- A quarter-turn handle that locks the battery hatch at the back of a robotic mower. Fingers only, no tools.
- Datum: turning axis and the hatch's outer face; z outward, in mm.
- Hatch: a bearing bore 10.5 to 10.7 across from z −12 to −3.9, then an O-ring seat 13.4 across up to the face. O-ring 10 x 2.
- Tongue, inside: 3 thick, from z −15.2 to −12.2, with a 6.15 square hole. A washer and a 3.5 x 13 thread-forming screw hold it from inside.
- Torque up to 1 Nm.
- It may stand out to z 20 and must be easy to find.
- Hosed down, so no water may pass along it.
- 20,000 a year.

The stem turns in a plastic bore without grease, so I mould it in acetal, which slides well and can be coloured red to be seen.

Outside is a disc of 36 mm with a bar across it, 30 mm long and 6.5 mm above the hatch. One newton-metre there is a pair of 33 N finger forces.

The stem is about 10 mm across and squeezes the O-ring by some 15%. Its inner end has a lead-in 1.5 mm long at 18 degrees, so it doesn't cut the ring on the way in.

The stem ends in a shoulder 0.2 mm past the hatch's bore. The tongue is clamped against it, and the latch still turns. A 6 mm square drives the tongue; if it were solid, 1 Nm would twist it with 1,000 / (0.208 x 6³) = 22 MPa. The screw's hole, 3.5 mm across its thread, takes π x 3.5⁴ / 32 = 15 of the square's 0.141 x 6⁴ = 183 mm⁴, which makes it about 24 MPa; acetal yields in shear at some 35 MPa. The square is 0.2 mm shorter than the tongue is thick, so the screw clamps the tongue. Its hole ends blind in the disc and lets no water through.

CAD program (CadQuery, mm):

```python
"""Hatch latch. z runs outward along the turning axis; the hatch's outer face, the brief's z 0, lies at z = 22.5 here."""

import math
import cadquery as cq

MEDIUM = (2.75, 7.4, 3.9)
LATCH_D = 36
LATCH_SEAT = 22.5
TONGUE_W = 7.3
LEAD_IN = (1.5, 18)


def tan(degrees):
    return math.tan(math.radians(degrees))


def oblong(width, depth, r):
    return cq.Sketch().rect(width, depth).vertices().fillet(r)


def turned(*profile):
    """A profile (radius, z), revolved."""
    return cq.Workplane("XZ").polyline(profile).close().revolve(360, (0, 0, 0), (0, 1, 0))


def pilot(mouth, end, screw):
    """A cored pilot hole with its lead-in."""
    r, lead = screw[0] / 2, math.copysign(0.5, end - mouth)
    return turned((0, mouth), (r + 0.5, mouth), (r + 0.05, mouth + lead), (r + 0.05 - abs(end - mouth) * tan(0.55), end), (0, end))


shoulder, (length, angle) = TONGUE_W + 3, LEAD_IN

disc = turned((0, LATCH_SEAT + 0.1), (LATCH_D / 2, LATCH_SEAT + 0.1), (LATCH_D / 2 - 0.05, LATCH_SEAT + 1.6), (LATCH_D / 2 - 0.8, LATCH_SEAT + 2.6),
              (0, LATCH_SEAT + 2.6))
grip = cq.Workplane("XY", origin=(0, 0, LATCH_SEAT + 2)).placeSketch(oblong(30, 3.4, 1)).extrude(4.5, taper=4)
shank = turned((0, shoulder), (4.92 - length * tan(angle), shoulder), (4.92, shoulder + length), (5.04, LATCH_SEAT + 1), (0, LATCH_SEAT + 1))
square = cq.Workplane("XY", origin=(0, 0, TONGUE_W + 0.2)).placeSketch(oblong(6, 6, 0.8)).extrude(shoulder - TONGUE_W - 0.2)

latch = (
    disc.union(grip)
    .union(shank)
    .union(square)
    .cut(pilot(TONGUE_W + 0.2, LATCH_SEAT + 0.6, MEDIUM))
)

result = latch
```
